- Carries an absolute encoder's glass disc and turn-counting magnet on the rear end of a servo motor's shaft.
- Datum: the shaft's end face; positive is rearward.
- Shaft: a 1:10 cone, 10 mm at -6 and 9.4 mm at the end, with a 0.3 mm chamfer and an M3 thread. A bearing ends at -7.
- Disc: 35 mm across, 1 mm thick, 14.08 mm bore, front face at 3.3. Its track is centred within 0.005 mm before the glue cures.
- Magnet: ring 11 x 6.5 x 2.5 mm, rear face at 4.5. The sensors' board stands at 7.
- A fixed wall with a 15.5 mm hole surrounds the hub from -2 to -0.4.
- Speed up to 6000 rpm; the hub must come off for service and go back centred.
- 60,000 a year.

Play between hub and shaft would appear as an angle error, so the hub sits on the cone. Its socket touches over 4.4 mm and its floor stays 0.5 mm clear of the shaft's end, so only the taper seats. One M3 screw draws it on through an M4 thread in a 1.5 mm floor.

The thread is there for service: a 1:10 taper stays locked by friction when the screw is out, and a plain 3.4 mm hole would leave nothing to push or pull the hub off by. The M3 screw passes the thread's 3.3 mm core, and its head keeps (5.7 - 4) / 2 = 0.85 mm of floor all round. With the M3 screw out, an M4 x 20 screw bears on the 4.5 mm countersink of the shaft's thread and pushes the hub off. At 0.9 N m the M3 screw draws the hub on with about 1.5 kN; with a friction of 0.2 it comes off at 1.5 x (0.2 - 0.05) / (0.2 + 0.05) = 0.9 kN. The M4 thread has about 11 mm2 in shear, which at 200 N/mm2 holds 2.2 kN.

It is turned from 6061 bar: every feature is round, and aluminium does not divert the magnet's field.

- The body is 14 mm across, 0.75 mm clear of the fixed wall all round.
- A flange of 24 mm, 1.5 mm thick, gives the disc a flat glue face. The 14 mm nose leaves 0.04 mm a side in the disc's bore, enough to shift the disc while it is centred.
- The magnet's pocket is 11.08 mm wide and 2.3 mm deep. The magnet stands 0.2 mm out of it, toward the sensors.
- The screw's 5.7 mm head lies inside the magnet's 6.5 mm bore, so both share the same length.

The model, in CadQuery:

```python
"""Encoder hub.

z runs to the rear from the floor of its socket, 0.5 behind the shaft's end face.
TAIL_Z, HUB_Z, DISC_Z and the z of tail_d run forward instead, from the motor's flange face.
"""

import cadquery as cq

LEAD_IN = 0.3
JACK_THREAD = 4  # M4, drawn at its full diameter: the M3 screw passes it, and an M4 screw pushes the hub off
TAIL_D = 10
TAIL_TAPER = 1 / 10
TAIL_Z = -75
GLUE_LINE = 0.02
HUB_D, HUB_Z, HUB_GRIP, HUB_FLOOR, HUB_FLANGE_D, HUB_FLANGE_T, DISC_Z = 14, -81.5, 5.5, 1.5, 24, 1.5, -84.3
DISC_T = 1
TURN_MAGNET = (11, 6.5, 2.5)


def section(points):
    """The half section (diameter, z) of a round feature, ready to revolve."""
    return cq.Workplane("XZ").polyline([(d / 2, z) for d, z in points]).close()


def tail_d(z):
    """The diameter of the shaft's cone."""
    return TAIL_D - (TAIL_Z - z) * TAIL_TAPER


def hub_cone():
    """The hub's socket from its mouth to its floor, which stays clear of the shaft's end."""
    mouth = tail_d(HUB_Z + HUB_GRIP - LEAD_IN)
    return [(mouth + 2 * LEAD_IN, -HUB_GRIP), (mouth, LEAD_IN - HUB_GRIP), (tail_d(HUB_Z), 0)]


flange, nose = HUB_Z - DISC_Z, HUB_Z - DISC_Z + DISC_T
pocket = TURN_MAGNET[0] + 4 * GLUE_LINE
hub = section([(HUB_D, -HUB_GRIP), (HUB_D, flange - HUB_FLANGE_T), (HUB_FLANGE_D, flange - HUB_FLANGE_T),
               (HUB_FLANGE_D, flange), (HUB_D, flange), (HUB_D, nose - LEAD_IN), (HUB_D - 2 * LEAD_IN, nose), (pocket, nose), (pocket, HUB_FLOOR),
               (JACK_THREAD, HUB_FLOOR), (JACK_THREAD, 0), *hub_cone()[::-1]]).revolve(360, (0, 0, 0), (0, 1, 0))

result = hub
```
